- Removable rear cover of a moving dispensing head; a fitter takes it off to reach leads and motor.
- Datum: x from the head's centre, y rearward from the bridge's front, z from the bench.
- Fixed to the rear edge of a plate at y 66.5, with M3 threads at x ±30, z 660.
- Fits between side walls with inner faces at |x| 46.5, under a top sheet whose underside is at z 692.5. The housing's rear is at y 68.
- Also closes the housing from below, forward to a back plate whose rear face is at y -16.
- Inside, a stepper motor with brake hangs from z 656 to 575, its rear face at y 59.4. It runs warm.
- Leads on the bridge pass underneath; stay above z 545.
- 200 a year, indoors.

One sheet can close two sides here, because rear and underside meet along a straight edge. It is 1.5 mm steel, laser cut, with a single bend: an upright 139 mm tall and a foot at z 553 that runs forward to within 0.5 mm of the back plate.

The foot clears the brake by about 20 mm, and the upright clears the motor by 7 mm.

It is 92 wide, which leaves 0.5 mm at each side and at the top for paint and weld beads. It therefore draws straight out to the rear once two screws are undone. Both sit high, at z 660, where the plate is; the foot needs no screw of its own.

Six upright slots, 60 x 4 mm, lie behind motor and brake from z 578 to 638 and let the warm air out. At 4 mm they are too narrow for a finger.

The model, in OpenSCAD:

```openscad
// Hood back.

$fn = 96;
eps = 0.01;

T = 1.5;  // sheet of the covers
BEND = 1.5;  // its inside radius on the brake
VENT_W = 4;
VENT_RISE = 10;
HOOD_HALF = 48;
HOOD_DEEP = 68;
HOOD_Z = 694;
HOOD_STEPS = [[48, 553], [-16, 533]];
HOOD_IN = HOOD_HALF - T;
BACK_SCREW_X = 30;
SPINE_BACK = -16;
SPINE_TOP = 656;
HEAD_T = 8;
CLEAR_M3 = 3.4;

y = SPINE_BACK + 0.5;
z = HOOD_STEPS[0][1];
half = HOOD_IN - 0.5;
top = HOOD_Z - T - 0.5;

function arc(c, r, from, to, n = $fn / 4) =
    [for (i = [0:n]) let (a = from + (to - from) * i / n) c + r * [cos(a), sin(a)]];

// The section of the bent sheet, in y and z.
module folded() {
    c = [HOOD_DEEP - BEND - T, z + BEND + T];
    polygon(concat(
        [[y, z]],
        arc(c, BEND + T, -90, 0),
        [[HOOD_DEEP, top], [HOOD_DEEP - T, top]],
        arc(c, BEND, 0, -90),
        [[y, z + T]]
    ));
}

// An upright slot, by its overall length.
module slot(length, width) {
    hull()
        for (s = [-1, 1])
            translate([0, s * (length - width) / 2])
                circle(d = width);
}

// Cuts a profile of x and z through the upright sheet.
module through_back() {
    translate([0, HOOD_DEEP + eps, 0])
        rotate([90, 0, 0])
            linear_extrude(T + 2 * eps)
                children();
}

difference() {
    translate([-half, 0, 0])
        rotate([90, 0, 90])
            linear_extrude(2 * half)
                folded();

    through_back() {
        for (x = [-BACK_SCREW_X, BACK_SCREW_X])
            translate([x, SPINE_TOP + HEAD_T / 2])
                circle(d = CLEAR_M3);

        for (i = [0:5])
            translate([(i - 2.5) * VENT_RISE, z + 55])
                slot(60, VENT_W);
    }
}
```
